A vacuum gripper for cartons has a long aluminium beam with plates of suction cups along both sides. Each plate needs an arm that holds it clear of the beam, facing down and outward at 45°.

Datum: a screw in the beam's vertical face; distances are given as outward and downward, in mm.

- The beam offers one M6 slot nut at (0, 0).
- The cup plate's back lies in a 45° plane that rises outward through (78, 34). Its two M5 threads are at (90, 22) and (100, 12).
- The screws enter from the arm's side.
- The heaviest plate is pulled with 289 N, square to its plane, along a line through (68, 44) that lies 26 mm to one side of the screw along the beam.
- Position along the beam must be adjustable.
- Indoor air with carton dust.
- 6,000 a year.

One strip with two bends in the same direction makes all three faces: down the beam, outward, then up at 45°. It is laser-cut and folded, so it needs no welding and no tool of its own.

The pull passes at most 41 mm from the first bend, which gives up to 11.8 N m there. In a strip of 24 × 5 mm that is 118 MPa, about a third of the yield strength of S355. The 26 mm to one side add 5.3 N m of twist there, or about 30 MPa of shear, and 7.5 N m in the 45° end, or about 43 MPa. The bends have a 7.5 mm inside radius, one and a half times the thickness. Zinc plating protects the cut edges.

The single 6.6 mm hole takes the screw for the slot nut, so the arm slides along the beam when the screw is slack. Only friction keeps the arm from turning about this screw, and the pull turns it with 5.3 N m. Tightened to 10 N m, the M6 screw clamps with about 8 kN; with a friction of 0.15 at a mean radius of 6 mm, that holds about 7 N m. The margin is small, so the screw must get its 10 N m again, by torque wrench, each time the arm has been moved along the beam. Two 5.5 mm holes, 14 mm apart, hold the cup plate and stop it from turning. The strip ends 8 mm past the outer one.

The part in OpenSCAD (millimetres):

```openscad
// Hanger. The origin is the screw's place in the beam's face; x points down, y along the beam and z outward.

$fn = 96;
eps = 0.01;

DISC_TILT = 45;
HANGER_T = 5;
DISC_SCREWS = [50, 64];
HANGER_DROP = 34;
HANGER_REACH = 78;
HANGER_KNEE = 33;  // the knee, the second bend's outside corner, lies that far up the slope from the cup plate's middle

HANGER_WIDTH = 24;
HANGER_TOP = -14;
DISC_END = 72;  // the slope's end, from the cup plate's middle
CORNER_R = 3;
BEAM_SCREW_D = 6.6;
DISC_SCREW_D = 5.5;

radius = 1.5 * HANGER_T;  // inside the bends
outside = radius + HANGER_T;

function polar(r, angle, at = [0, 0]) = at + r * [cos(angle), sin(angle)];

function arc(r, first, last, at, steps) =
    [for (k = [0:steps]) polar(r, first + (last - first) * k / steps, at)];

// How far a bend's outside corner lies beyond the bend's start.
function setback(angle = 90) = outside * tan(angle / 2);

knee = [HANGER_DROP, HANGER_REACH];
hinges = [[HANGER_DROP - outside, outside],
          [HANGER_DROP - outside, HANGER_REACH - setback(DISC_TILT)]];
slope_end = polar(DISC_END - HANGER_KNEE, 90 + DISC_TILT, knee);

// The bent sheet from the side, in x and z.
module profile() {
    polygon(concat(
        [[HANGER_TOP, 0]],
        arc(outside, -90, 0, hinges[0], 24),
        arc(outside, 0, DISC_TILT, hinges[1], 12),
        [slope_end, polar(-HANGER_T, DISC_TILT, slope_end)],
        arc(radius, DISC_TILT, 0, hinges[1], 12),
        arc(radius, 0, -90, hinges[0], 24),
        [[HANGER_TOP, HANGER_T]]
    ));
}

// Puts the knee at the origin, x up the slope and z into the sheet.
module on_slope() {
    translate([knee[0], 0, knee[1]])
        rotate([0, -90 - DISC_TILT, 0])
            children();
}

module hole(d, x) {
    translate([x, 0, -eps])
        cylinder(d = d, h = HANGER_T + 2 * eps);
}

// What the two rounded corners leave of a panel that ends at x.
module corners(x) {
    translate([0, 0, -eps])
        linear_extrude(HANGER_T + 2 * eps)
            difference() {
                translate([x - CORNER_R, -HANGER_WIDTH / 2 - eps])
                    square([CORNER_R + eps, HANGER_WIDTH + 2 * eps]);
                hull()
                    for (side = [-1, 1])
                        translate([x - CORNER_R, side * (HANGER_WIDTH / 2 - CORNER_R)])
                            circle(CORNER_R);
            }
}

module hanger() {
    difference() {
        rotate([90, 0, 0])
            linear_extrude(HANGER_WIDTH, center = true)
                profile();

        hole(BEAM_SCREW_D, 0);
        mirror([1, 0, 0])
            corners(-HANGER_TOP);

        on_slope() {
            for (u = DISC_SCREWS)
                hole(DISC_SCREW_D, u - HANGER_KNEE);
            corners(DISC_END - HANGER_KNEE);
        }
    }
}

hanger();
```
